- Needed: 6,000 a year, two per preamplifier, the same piece left and right.
- Hides the side wall of the case and its fixings.
- Datum: the wall's outer face, the front panel's face and the case's mid-height.
- Two M4 threaded standoffs end 10.5 mm out from the wall, at 102 and 300 mm back, at mid-height.
- Lid and bottom are 1 mm thick and 76 mm apart over their outer faces; their edges reach 2.5 mm out from the wall.
- A bracket ends at 51 mm back; the case ends at 330 mm.
- The front panel reaches 38.5 mm out from the wall.
- Bolts have 4 mm heads on 0.8 mm washers, and may stand at most 1 mm proud of the visible face.
- Hands press on it when the unit is moved.

A shallow tray of 1 mm DC01 steel does this: punched, embossed, folded and painted. It is 277 mm long, from 53 mm back to the rear edge, and 76 mm high, level with lid and bottom.

The end flanges are 15.5 mm deep and bear on the wall. The long flanges are only 12 mm deep, so they stop 1 mm short of the edges of lid and bottom.

The bolts sit in one long recess, 4 mm deep, with a floor of 226 × 21 mm. The floor's inner face is then 15.5 − 5 = 10.5 mm from the wall, exactly on the standoffs, so tightening the bolts doesn't bow the cover. The recess walls slope at 45° and its corners are rounded, which lets the sheet stretch without tearing. Heads and washers take 4.8 mm, so they stand 0.8 mm proud, inside the limit.

The model, in CadQuery:

```python
"""Side cover, as fitted on the right.

x = 0 is its visible face, so the wall's outer face lies at x = -15.5.
y runs back from the front panel's face, z up from the case's mid-height.
"""

import math

import cadquery as cq

CASE_W, CASE_H, DEPTH = 404, 76, 330
T = 1                                   # sheet thickness and inner bend radius
CHASSIS_W = 370
WALL_T = 1.5                            # the case's side wall; its M4 clinch standoffs need 1.3
WALL_X = CHASSIS_W / 2 + WALL_T
COVER_Y, COVER_D, SEAM = 53, 12, 0.2
RECESS_Y, RECESS_L, RECESS_W, RECESS_R, RECESS_D = 201, 226, 21, 3, 4   # its floor
COVER_BOLTS = [(RECESS_Y - 99, 0), (RECESS_Y + 99, 0)]
SIDE = cq.Plane(origin=(0, 0, 0), xDir=(0, 1, 0), normal=(-1, 0, 0))


def tray(length, width, flanges, t=T):
    """A web with flanges folded up at its edges. flanges: {direction in degrees: (height, span)}."""
    bend = 2 * t
    flat = (length - 2 * bend, width - 2 * bend)
    body = cq.Workplane("XY").box(*flat, t, centered=(True, True, False))
    for angle, (height, span) in flanges.items():
        reach, edge = (length / 2, flat[1]) if angle in (0, 180) else (width / 2, flat[0])
        x, s = reach - bend, math.sqrt(0.5)
        corner = (
            cq.Workplane("XZ")
            .moveTo(x, 0)
            .threePointArc((x + bend * s, bend - bend * s), (reach, bend))
            .lineTo(reach - t, bend)
            .threePointArc((x + t * s, bend - t * s), (x, t))
            .close()
            .extrude(min(span, edge) / 2, both=True)
        )
        upright = (
            cq.Workplane("XZ")
            .moveTo(reach - t, bend)
            .rect(t, height - bend, centered=False)
            .extrude(span / 2, both=True)
        )
        body = body.union(corner.union(upright).rotate((0, 0, 0), (0, 0, 1), angle))
    return body


def recess(start):
    outline = (
        cq.Sketch()
        .rect(RECESS_L + 2 * RECESS_D, RECESS_W + 2 * RECESS_D)
        .vertices()
        .fillet(RECESS_R + RECESS_D)
    )
    return (
        cq.Workplane("XY", origin=(RECESS_Y, 0, start))
        .placeSketch(outline)
        .extrude(RECESS_D, taper=45)
    )


length = DEPTH - COVER_Y
long, end = (COVER_D, length), (CASE_W / 2 - WALL_X, CASE_H - 2 * (T + SEAM))   # the ends bear on the side wall
bolts = cq.Workplane("XY").pushPoints(COVER_BOLTS).circle(4.5 / 2).extrude(2 * RECESS_D)

cover = (
    tray(length, CASE_H, {0: end, 90: long, 180: end, 270: long})
    .translate((COVER_Y + length / 2, 0, 0))
    .union(recess(T))
    .cut(recess(0))
    .cut(bolts)
)

result = cq.Workplane(obj=cover.val().moved(cq.Location(SIDE)))
```
